Needed: the cover of a servo motor's terminal box, hose-proof to IP65, through whose rear two cables enter. Datum is the middle of its lower rim; x across, y rearward, in mm. It closes on a 54 × 86 base with a 1 mm soft seal between, is centred by a lip 3.3 inside the base's outline that reaches 1.6 above the rim, and meets M4 threads at (±23, ±39). Inside, a plug rises 21.9 above the rim between y = 0.8 and 16.3. The cables, 11 and 8 over their sheaths, use standard M20 × 1.5 and M16 × 1.5 glands with 6 mm of thread and 22 and 18 mm hexagons. For wiring, the hood must slide back along both cables. It may rise 42 above the rim. 3,000 a year.

A thin shell with thick ground for two threads suits pressure die-casting in A380, with a slide for the gland end.

The shell is 54 × 86 mm and 26 mm high. With a 2.2 mm roof it clears the plug by 1.9 mm. The side walls are 3 mm, which leaves 0.3 mm to the base's lip. The front slopes. Four corner pockets put the M4 screws on 3.5 mm ears outside the seal.

A 3 mm wall cannot hold gland threads, so an eight-sided collar, 59 × 28 mm and 13 mm deep, stands at the rear. Its threads are 8.3 mm deep for the glands' 6 mm. The glands are 24 mm apart, so their hexagons clear each other in any position. Cored pockets between and beside them keep the metal even.

Behind the threads, passages of about 13 and 9 mm let the 11 and 8 mm sheaths through, so the hood can slide back for wiring.

CAD program (build123d, mm):

```python
"""Box hood."""

from functools import cache
from math import cos, radians, sin, tan
from build123d import *

TAP_DRILL = {3: 2.5, 4: 3.3, 6: 5, 16: 14.5, 20: 18.5}
CLEAR = {3: 3.4, 4: 4.5}
BOX_W = 54
BOX_L = 86
BOX_R = 4
BOX_DRAFT = 2
HOOD_H, HOOD_WALL, HOOD_SKIN, HOOD_EAR, HOOD_EDGE = 26, 3, 2.2, 3.5, 2.5  # the skin is that of roof, slope and pockets
HOOD_CREASE, HOOD_SLOPE, HOOD_BROW = 13, 18, 10
POCKET_W, POCKET_L, POCKET_R = 8.2, 9.5, 3.4
HOOD_SCREWS = [(a * (BOX_W / 2 - BOX_R), b * (BOX_L / 2 - BOX_R)) for a in (-1, 1) for b in (-1, 1)]
COLLAR_W, COLLAR_H, COLLAR_T, COLLAR_CUT, COLLAR_DRAFT = 59, 28, 13, (8.5, 5.5), 1.5
COLLAR_BEVEL = (2, 4)  # across and along, on the front edges of its sides
COLLAR_FACE = BOX_L / 2 + COLLAR_T
POWER_GLAND, SIGNAL_GLAND = (20, -10.5), (16, 13.5)  # EN 60423 thread and place
GLAND_TAP = 8.3
GLAND_DRILL = 10.6
PASSAGES = [(13, -9.7), (9.2, 11.7)]  # bore and place; they pass the sheaths, so the hood slides back along its cables for wiring
DOWN = (Align.CENTER, Align.CENTER, Align.MAX)
CUT = Mode.SUBTRACT


def holes(plane, places, d, depth):
    with Locations(plane), Locations(*places):
        Cylinder(d / 2, depth, align=DOWN, mode=CUT)


def hood_body(wall=0, skin=0):
    """The hood's drafted block with its sloping front, or the room inside its walls and skin."""
    lean = tan(radians(BOX_DRAFT))
    crease, brow = Vector(0, -BOX_L / 2 + HOOD_CREASE * lean, HOOD_CREASE), Vector(0, HOOD_SLOPE - BOX_L / 2, HOOD_H)
    outward = Vector(1, 0, 0).cross(brow - crease).normalized()
    with BuildPart() as body:
        with BuildSketch():
            with Locations((0, -BOX_L / 2 + wall)):
                Rectangle(BOX_W - 2 * wall, BOX_L + (-2 * wall if wall else 5), align=(Align.CENTER, Align.MIN))
        extrude(amount=HOOD_H - skin, taper=BOX_DRAFT)
        split(bisect_by=Plane(crease - outward * skin, z_dir=outward), keep=Keep.BOTTOM)
        across = lambda point: body.edges().filter_by(Axis.X).sort_by_distance(point)[0]
        fillet(across(brow), HOOD_BROW - skin)
        fillet(across(crease), 4 - skin / 2)
        sides = [e for e in body.edges() if e.center().Z > 1 and abs(e.center().X) > 1 and e.center().Y < BOX_L / 2 - 5]
        fillet(sides, HOOD_EDGE if not wall else 1)
    return body.part


def pocket_tool(wall, floor):
    """The four corner pockets for the hood's screws, grown by a wall and drafted down to a floor."""
    size, high = 30, HOOD_H + 1
    grow = (high - HOOD_EAR) * tan(radians(BOX_DRAFT)) + wall
    with BuildPart() as pockets:
        with BuildSketch(Plane.XY.offset(high)):
            with GridLocations(BOX_W + size - 2 * POCKET_W, BOX_L + size - 2 * POCKET_L, 2, 2):
                RectangleRounded(size + 2 * grow, size + 2 * grow, POCKET_R + grow)
        extrude(amount=floor - high, taper=BOX_DRAFT)
    return pockets.part


def on_collar():
    return Plane((0, COLLAR_FACE, COLLAR_H / 2), x_dir=(1, 0, 0), z_dir=(0, 1, 0))


COLLAR_BACK = Plane((0, BOX_L / 2, 0), x_dir=(1, 0, 0), z_dir=(0, cos(radians(BOX_DRAFT)), -sin(radians(BOX_DRAFT))))


def collar_fronts():
    """The planes that bound the collar in front, each facing into it: its back and the bevels of its sides and shoulders."""
    (across, along), (a, b) = COLLAR_BEVEL, COLLAR_CUT
    bevels = []
    for side in (-1, 1):
        corner = COLLAR_BACK.origin - COLLAR_BACK.y_dir * (COLLAR_H - b) + Vector(side * COLLAR_W / 2, 0, 0)
        for outward in (Vector(side, 0, 0), Vector(side * b, 0, a).normalized()):
            bevels.append(Plane(corner + COLLAR_BACK.z_dir * along, z_dir=COLLAR_BACK.z_dir * across - outward * along))
    return [COLLAR_BACK, *bevels]


@cache
def hood_room():
    with BuildPart() as room:
        add(hood_body(HOOD_WALL, HOOD_SKIN))
        add(pocket_tool(HOOD_SKIN, -1), mode=CUT)
    return room.part


@cache
def box_hood_casting():
    with BuildPart() as collar:
        with BuildSketch(on_collar().offset(-COLLAR_T)) as octagon:
            w, h, (a, b) = COLLAR_W / 2, COLLAR_H / 2, COLLAR_CUT
            Polygon((w, b - h), (w, h - b), (w - a, h), (a - w, h), (-w, h - b), (-w, b - h), (a - w, -h), (w - a, -h), align=None)
            fillet(octagon.vertices(), 3)
        extrude(amount=COLLAR_T, taper=COLLAR_DRAFT)
        fillet(collar.edges().group_by(Axis.Y)[-1], 1.5)
        for plane in collar_fronts():
            split(bisect_by=plane)
    with BuildPart() as hood:
        add(hood_body())
        split(bisect_by=COLLAR_BACK, keep=Keep.BOTTOM)
        add(pocket_tool(0, HOOD_EAR), mode=CUT)
        add(collar.part)
        add(hood_room(), mode=CUT)
        for size, x in (POWER_GLAND, SIGNAL_GLAND):
            with Locations(on_collar()), Locations((x, 0)):
                r = TAP_DRILL[size] / 2 - 0.3
                Cone(r - 0.35, r, GLAND_DRILL - 0.3, align=DOWN, mode=CUT)
        with Locations(on_collar()), Locations((2.6, -8.6), (2.6, 8.6)):
            Cone(2.3, 2.8, COLLAR_T - 3.2, align=DOWN, mode=CUT)
        with BuildSketch(Plane.XZ.offset(-COLLAR_FACE).shift_origin(on_collar().origin)):
            with GridLocations(COLLAR_W - 8.5, 0, 2, 1):
                SlotOverall(14, 3.2, rotation=90)
        extrude(amount=COLLAR_T - 3.2, taper=3, mode=CUT)
        for d, x in PASSAGES:
            with Locations(on_collar().offset(1 - GLAND_DRILL)), Locations((x, 0)):
                Cone(d / 2 - 0.3, d / 2, 9, align=DOWN, mode=CUT)
    return hood.part


with BuildPart() as hood:
    add(box_hood_casting())
    holes(Plane.XY.offset(HOOD_EAR), HOOD_SCREWS, CLEAR[4], HOOD_EAR)
    for size, x in (POWER_GLAND, SIGNAL_GLAND):
        holes(on_collar(), [(x, 0)], size, GLAND_TAP)
        holes(on_collar(), [(x, 0)], TAP_DRILL[size], GLAND_DRILL)

result = hood.part
```
